- Carries a slide-on flight pack and its power plug at the side of a drone's hub.
- Make 80 a year.
- Datum: hub's middle in plan, x along the hub, y outward; mm.
- The hub's wall stands at y = 88.
- Two plastic lugs carry the part from below: each 12 wide, centred at x = ±26, out to y = 108, with M3 threads at (±26, 103.5).
- The plug stands on top, 26 wide, from y = 84 to 113; M3 screws enter it from below at (±8, 105).
- The pack has two sprung toes that must drop in and catch at |x| 15 to 33, y 109 to 112.
- The pack loads the toes with 45 N downward in a hard manoeuvre.
- Rain, and packs changed several times a day.

Packs slide on and off all day, so the catch edges should be metal. A flat plate does the whole job: 2 mm 5052-H32, cut by laser, the same for both sides of the hub.

The two slots, 18 × 3 mm, lie just outside the lugs, so a toe can drop through without touching plastic, and the load hangs only about 5.5 mm beyond its support. The strip outside each slot is 3 mm wide. With all 45 N on one toe it bends as a beam held at both ends: 45 × 18 / 8 = 101 N mm, over 2 mm³, or 51 N/mm². The sheet yields at about 190.

The inner edge at y = 88.3 clears the wall by 0.3 mm. The plate is 96 mm long there and narrows to 72 mm at its outer edge, y = 115. Four 3.4 mm holes take the M3 screws.

The model, in CadQuery:

```python
"""Dock shelf."""

import cadquery as cq

PLATE_T = 2
SHELF_Y = (88.3, 115)
SHELF_X = (48, 36)
SHELF_SCREW = (26, 103.5)
DOCK_SCREW = (8, 105)
SHELF_SLOT = ((15, 33), (109, 112))
CLEAR = {2.2: 2.5, 2.9: 3.2, 3: 3.4, 4: 4.5, 5: 5.5}

SHELF = [(-SHELF_X[0], SHELF_Y[0]), (SHELF_X[0], SHELF_Y[0]), (SHELF_X[0], 96), (SHELF_X[1], SHELF_Y[1]), (-SHELF_X[1], SHELF_Y[1]), (-SHELF_X[0], 96)]
SHELF_HOLES = [(sx * x, y) for x, y in (SHELF_SCREW, DOCK_SCREW) for sx in (1, -1)]
SLOT_CENTRES = [(sx * sum(SHELF_SLOT[0]) / 2, sum(SHELF_SLOT[1]) / 2) for sx in (1, -1)]

shelf = (
    cq.Workplane("XY")
    .polyline(SHELF)
    .close()
    .pushPoints(SHELF_HOLES)
    .circle(CLEAR[3] / 2)
    .pushPoints(SLOT_CENTRES)
    .rect(SHELF_SLOT[0][1] - SHELF_SLOT[0][0], SHELF_SLOT[1][1] - SHELF_SLOT[1][0])
    .extrude(PLATE_T)
)

result = shelf
```
